A rack power supply has a 3 mm aluminium floor, 431 wide and 584 deep, held along its two side edges. About 10 kg of chokes and transformer stand near the front and would make it sag. A stiffener is wanted across it.

- Load: 300 N in the middle, from 3 g knocks in transport.
- Sag of the stiffener between its outer screws: under 1 mm.
- The floor has countersunk holes for M4 screws from below, at x ±60 and ±180 from the centreline, 135 mm behind the front edge. The screws reach 7 mm above the floor.
- Free strip on the floor: from 127 to 142 mm behind the front edge, and 391 mm long between the walls' flanges, with 40 mm of height.
- Dry indoor air.
- Quantity: 300 a year.

The strip is narrow but there is height above it, so a bar on edge is the natural shape. I take 6061-T6 flat bar, 10 mm wide and 25 mm high, sawn to 388 mm, which leaves 1.5 mm at each end.

Its second moment is 10 × 25³ / 12 = 13,000 mm⁴, against 1,300 mm⁴ for the full depth of the floor. With 300 N in the middle of the 360 mm between the outer screws it sags 300 × 360³ / (48 × 69,000 × 13,000) = 0.33 mm. The stress is 26 MPa, far below yield.

Four blind M4 holes in the underside match the floor. They are threaded 10 mm deep with 2 mm more for chips, so the screws' 7 mm never bottoms. A folded sheet section could be as stiff, but it would need nuts and folds where this needs a saw cut and four tapped holes.

The part in CadQuery (millimetres):

```python
"""Floor rib."""

import cadquery as cq

RIB_SIZE = (388, 10, 25)
RIB_PITCH = 120
PITCH = {3: 0.5, 4: 0.7, 5: 0.8, 25: 1.5}
THREAD_L = 10
CHIP_ROOM = 2


def blind_thread(d):
    """The room of a tapped hole under z = 0, with its chip room and drill point."""
    core, floor = (d - PITCH[d]) / 2, -THREAD_L - CHIP_ROOM
    return (
        cq.Workplane("XZ")
        .polyline([(0, 0), (d / 2, 0), (d / 2, -THREAD_L), (core, -THREAD_L), (core, floor), (0, floor - 0.6 * core)])
        .close()
        .revolve(360, (0, 0, 0), (0, 1, 0))
    )


screw_hole = blind_thread(4).rotate((0, 0, 0), (1, 0, 0), 180).val()
screw_holes = (
    cq.Workplane("XY")
    .rarray(RIB_PITCH, 1, 4, 1)
    .eachpoint(lambda loc: screw_hole.moved(loc), True)
)

rib = cq.Workplane("XY").box(*RIB_SIZE, centered=(True, True, False)).cut(screw_holes)

result = rib
```
